A distance encoder rides on a rover's sprung wheel, and this rod keeps its housing from turning with the wheel. At the lower end it joins a fork with an M6 thread, which starts 24 mm from the fork's pin and is 12 mm deep, with a 3 mm lock nut. Higher up it slides through a PTFE-lined swivelling eye, whose steel ball has a plain 8 mm bore, 12 mm long. From the pin to the eye's centre is 296 mm at rest, 281 with the wheel fully up and 303 fully down. The encoder's drag is under 1 N, but a snag may pull fore and aft with 20 N at mid-length, which bends the rod with 1.1 N m beside the fork. Grit and rain reach it. Twenty a year are needed.

The wheel's lowest position sets the length, since the rod must never leave the eye. The eye's far face is then 309 mm from the pin. With 11 mm screwed into the fork, a 305 mm rod reaches 318 mm, so 9 mm still stands out.

It is 6061-T6, hard anodised, which gives a hard surface against grit and keeps weight off the encoder. The M6 thread is cut on the bar in a collet. The body is ground to 7.92 mm, 0.08 under the eye's bore, so it slides freely with little rattle.

The thread is 18 mm long, enough for the fork and its lock nut. Its relief, 4.4 mm in diameter, is the weakest place. The snag's 1.1 N m makes about 132 MPa there, half of the alloy's yield strength. The free end is chamfered to enter the eye.

The model, in build123d:

```python
"""Encoder rod. z runs from its threaded end, which lies 13 mm from the fork's pin, toward the eye."""

import math
from build123d import *

PITCH = {3: 0.5, 4: 0.7, 5: 0.8, 6: 1.0, 8: 1.25, 10: 1.5}
ENCODER_ROD_L = 305
ENCODER_ROD_D = 8
ENCODER_ROD_PLAY = 0.08
ENCODER_ROD_THREAD = 18


def outline(corners, plane=Plane.XY):
    """A polygon of corners (u, v) or (u, v, radius)."""
    area = sum(a[0] * b[1] - b[0] * a[1] for a, b in zip(corners, corners[1:] + corners[:1]))
    with BuildSketch(plane) as sketch:
        Polygon(*[c[:2] for c in (corners if area > 0 else corners[::-1])], align=None)
        for u, v, radius in (c for c in corners if len(c) > 2):
            fillet(sketch.vertices().sort_by_distance((u, v, 0))[0], radius)
    return sketch.sketch


def turned(corners, mode=Mode.ADD):
    """Revolves corners (r, z) about z."""
    revolve(outline(corners, Plane.XZ), Axis.Z, mode=mode)


def eased(r, z0, z1, lead=0.5):
    """The corners of a cylinder with a chamfer at each end."""
    return [(r - lead, z0), (r, z0 + lead), (r, z1 - lead), (r - lead, z1)]


def stud(d, pitch, root, tip):
    """The corners of a thread from its relief at the root to its tip."""
    way, relief = math.copysign(1, tip - root), d / 2 - 0.8 * pitch
    return [(relief, root), (relief, root + way * 2 * pitch), (d / 2, root + way * 2 * pitch), (d / 2, tip - way * 0.8 * pitch), (relief, tip), (0, tip)]


with BuildPart() as stay:
    turned([*stud(6, PITCH[6], ENCODER_ROD_THREAD, 0)[::-1], *eased((ENCODER_ROD_D - ENCODER_ROD_PLAY) / 2, ENCODER_ROD_THREAD, ENCODER_ROD_L, 0.3), (0, ENCODER_ROD_L)])

result = stay.part
```
